A stepper motor walks round a fixed ring of teeth and so turns the mast of a SIM card changer. Please design the pinion on its shaft.

Depths are measured down from the motor's mounting face. The shaft is 5 mm in diameter and 24 mm long, round to 4 mm, then with a flat 2 mm from its axis. The motor's 22 mm pilot ends at 2 mm. The plate that the motor sits on reaches to 6 mm, with an opening 22.2 mm wide round the shaft. The fixed acrylic gear lies from 14 to 24 mm: module 2, 80 teeth, 20° pressure angle. The shafts are 100 mm apart, adjustable by 0.6 mm each way.

Peak torque is 0.25 N m at the pinion, at 60 rpm, reversing often. It runs dry and indoors, and should be quiet. Thirty a year.

At 100 mm between centres, module 2 and 80 teeth leave 20 for the pinion. It runs dry against acrylic, so it is acetal: turned, broached and hobbed.

The tooth force is 0.25 / 0.02 = 12.5 N. On a 6 mm face the root sees about 12.5 / (6 x 2 x 0.32) = 3.3 MPa, which is low for acetal. The teeth are cut 0.1 mm thin for backlash.

A 20 mm hub makes the whole pinion 16 mm long. It passes the plate's opening with 1.1 mm to spare and stops where the shaft's flat ends, 4 mm below the motor's face. That sets its height without a gauge and puts the teeth 14 to 20 mm down, within the fixed gear.

The D-shaped bore, 0.03 mm over the shaft, carries the torque. An M4 set screw on the flat, 10 mm up from the toothed end and so clear of the teeth, keeps the pinion from sliding off.

CAD program (build123d, mm):

```python
"""Turn pinion. Its toothed end is on z = 0, 20 mm below the motor's face, and z runs up toward the motor."""

import math
from functools import cache
from build123d import *

SHEET = 6
LEAD_IN = 0.4
NEMA_SHAFT = 5
NEMA_FLAT = 2
TURN_MODULE = 2
TURN_TEETH = 20
BACKLASH = 0.1
PINION_HUB = (20, 16)
PINION_PLAY = 0.03
PINION_SCREW_Z = 10
ON_FLOOR = (Align.CENTER, Align.CENTER, Align.MIN)
FROM_LEFT = (Align.MIN, Align.CENTER)
SIDES = (-1, 1)


def polar(radius, angle):
    return radius * math.cos(math.radians(angle)), radius * math.sin(math.radians(angle))


def pointing(point, way):
    return Location(Plane(point, z_dir=way))


def gear_outline(module, teeth):
    """Involute spur gear, 20 degrees, with a tooth on +x."""
    pitch, pressure = module * teeth / 2, math.radians(20)
    base, root, tip = pitch * math.cos(pressure), pitch - 1.25 * module, pitch + module
    start = max(base, root)

    def half(radius):
        roll = math.acos(base / max(radius, base))
        return math.degrees((math.pi * module - BACKLASH * module) / (4 * pitch) + math.tan(pressure) - pressure - math.tan(roll) + roll)

    with BuildSketch() as outline:
        with BuildLine():
            for n in range(teeth):
                at = 360 * n / teeth
                for s in SIDES:
                    ThreePointArc(*[polar(r, at + s * half(r)) for r in (start, pitch, tip)])
                    if root < base:
                        Line(polar(root, at + s * half(root)), polar(start, at + s * half(start)))
                RadiusArc(polar(tip, at - half(tip)), polar(tip, at + half(tip)), -tip)
                RadiusArc(polar(root, at + half(root)), polar(root, at + 360 / teeth - half(root)), -root)
        make_face()
    return outline.sketch


def flatted(diameter, flat):
    """A round with one flat, that far from the axis on +x."""
    with BuildSketch() as section:
        Circle(diameter / 2)
        with Locations((flat, 0)):
            Rectangle(diameter, diameter, align=FROM_LEFT, mode=Mode.SUBTRACT)
    return section.sketch


@cache
def pinion_bore():
    return flatted(NEMA_SHAFT + PINION_PLAY, NEMA_FLAT + PINION_PLAY / 2)


with BuildPart() as pinion:
    extrude(gear_outline(TURN_MODULE, TURN_TEETH), SHEET)
    Cylinder(PINION_HUB[0] / 2, PINION_HUB[1], align=ON_FLOOR)
    chamfer(pinion.faces().sort_by(Axis.Z)[-1].edges(), LEAD_IN)
    extrude(pinion_bore(), PINION_HUB[1], mode=Mode.SUBTRACT)
    with Locations(pointing((0, 0, PINION_SCREW_Z), (1, 0, 0))):
        Cylinder(2, PINION_HUB[0], align=ON_FLOOR, mode=Mode.SUBTRACT)

result = pinion.part
```
